- Task: frame the "clear" key on top of a burette, keep the key in, and press its foam seal onto the housing so that splashes stay out.
- Datum: the housing's flat pad, an oval of 44 × 32 mm in ASA. Heights are from its surface, positions from its centre.
- Pad holes: two, 2.5 mm wide, right through the 2.4 mm thick roof into the housing, at ±16.5 mm on the long axis.
- Seal: 2 mm closed-cell foam over the pad, to be squeezed to 1.4 mm. It has 4.2 mm holes over the pad's holes.
- Key: body 26 × 17 mm oval, top at 4.3 mm. Its flange is 28 × 19 mm, with its upper face at 2.9 mm. It travels 0.6 mm down and the foam pushes it back.
- Surroundings: the neighbouring shell leaves an oval of 44.4 × 32.4 mm.
- Stays on for good. Wiped with water and alcohol.
- Batch: 10,000 per year.

The seal works only if its squeeze is right, and that should not depend on how hard an assembler presses. So two 4 mm shoulders stand on the pad through the foam's holes and hold the underside at 1.4 mm. The foam is then squeezed by 30 %.

Below the shoulders, 2.4 mm pegs go 2.2 mm into the pad's holes. They centre the ring and are bonded there. The holes open into the housing, and only 0.2 mm of squeezed foam parts them from the key's recess, so the adhesive must fill the gap all round each peg to keep splashes out. ASA matches the housing, so one adhesive suits both sides.

The opening is 26.4 × 17.4 mm, 0.2 mm larger than the key all round. Beneath it a wider recess takes the key's flange, and its ceiling at 2.9 mm stops the key rising. The lip overlaps the flange by 0.8 mm.

Outside, the ring is 42.8 × 30.8 mm at its foot and slopes in to its top at 4 mm. The key stands 0.3 mm above that, and a cloth runs over without catching.

It is injection moulded, parted at the underside, with pegs and recess along the pull.

The model, in CadQuery:

```python
"""Key bezel."""

import cadquery as cq

CROWN_OVAL = (22, 16)
CLEAR_OVAL = (13, 8.5)
PEG_X = 16.5
PEG_D = 2.5
KEY_SEAL_T = 1.4
CLEAR_FLANGE = (2.1, 2.9)


sections = [
    cq.Wire.makeEllipse(
        CROWN_OVAL[0] - less,
        CROWN_OVAL[1] - less,
        cq.Vector(0, 0, KEY_SEAL_T + z),
        cq.Vector(0, 0, 1),
        cq.Vector(1, 0, 0),
    )
    for z, less in ((0, 0.6), (1.2, 1), (2.6, 4))
]
part = cq.Workplane(obj=cq.Solid.makeLoft(sections))

part = part.cut(
    cq.Workplane("XY").ellipse(CLEAR_OVAL[0] + 0.2, CLEAR_OVAL[1] + 0.2).extrude(6)
).cut(
    cq.Workplane("XY").ellipse(CLEAR_OVAL[0] + 1.2, CLEAR_OVAL[1] + 1.2).extrude(CLEAR_FLANGE[1])
)

# pegs, whose shoulders set the seal's squeeze
pegs = [(-PEG_X, 0), (PEG_X, 0)]
shoulders = cq.Workplane("XY").pushPoints(pegs).circle((PEG_D + 1.5) / 2).extrude(KEY_SEAL_T + 0.5)
pins = cq.Workplane("XY").pushPoints(pegs).circle((PEG_D - 0.1) / 2).extrude(-2.2)

result = part.union(shoulders).union(pins)
```
